A small air cylinder is clamped in a machine's panel by its threaded nose, and this part does the clamping. From the cylinder's shoulder the nose runs 8 mm forward. It has an M8 x 1 thread from 1 mm to its end, with a 0.7 mm chamfer at the tip. The panel lies on the shoulder, is 2 to 3 mm thick and has an 8.2 mm hole. Neighbouring cylinders stand at 16 mm pitch. In service the clamp holds 55 N of steady thrust and blows of about 360 N along the axis, indoors, at -20 to 70 °C. It is tightened with an ordinary spanner. 100,000 are needed each year, cheaply.

On the thickest panel, 5 mm of nose remains, and its last 0.7 mm is chamfer. A nut 4 mm thick still engages over its full height.

It is a hexagon of 11 mm across flats. The corners measure 12.7 mm, which leaves 3.3 mm between neighbouring nuts. The seating face reaches from the thread's 8.4 mm countersink to 10.7 mm, or 34 mm², so a 360 N blow presses the panel with only 10 MPa.

With stresses this low, mild C10C is enough. At 100,000 a year it is cold-formed with its flats, pierced and tapped, which wastes far less steel than turning hexagon bar. Nickel plating keeps off rust. Both ends are chamfered at 30° outside, and the thread is countersunk 0.2 mm at each end, so either face can go to the panel.

CAD program (FreeCAD, mm):

```python
"""Mounting nut."""

import FreeCAD as App
import Part
from FreeCAD import Vector
from math import cos, pi, radians, sin, sqrt, tan

NOSE_D = 8
EDGE_BREAK = 0.15
MOUNT_NUT_AF, MOUNT_NUT = 11, 4
NUT_CHAMFER_ANGLE = 30
NUT_SINK = 0.2


def nut_outline(across_flats, height):
    """The outside of a nut, chamfered at both ends."""
    face, corner = across_flats / 2 - EDGE_BREAK, across_flats / sqrt(3)
    points = [Vector(corner * cos(i * pi / 3), corner * sin(i * pi / 3), 0) for i in range(6)]
    body = Part.Face(Part.makePolygon(points + points[:1])).extrude(Vector(0, 0, height))
    wide = face + height / tan(radians(NUT_CHAMFER_ANGLE))
    body = body.common(Part.makeCone(face, wide, height))
    return body.common(Part.makeCone(wide, face, height))


thread = NOSE_D
across_flats = MOUNT_NUT_AF
height = MOUNT_NUT

r = thread / 2
nut = nut_outline(across_flats, height)
nut = nut.cut(Part.makeCylinder(r, height + 2, Vector(0, 0, -1))).removeSplitter()
nut = nut.Solids[0]

# Countersink both ends of the bore
rims = [e for e in nut.Edges if isinstance(e.Curve, Part.Circle) and abs(e.Curve.Radius - r) < 1e-4]
nut = nut.makeChamfer(NUT_SINK, rims)

result = nut
Part.show(result)
```
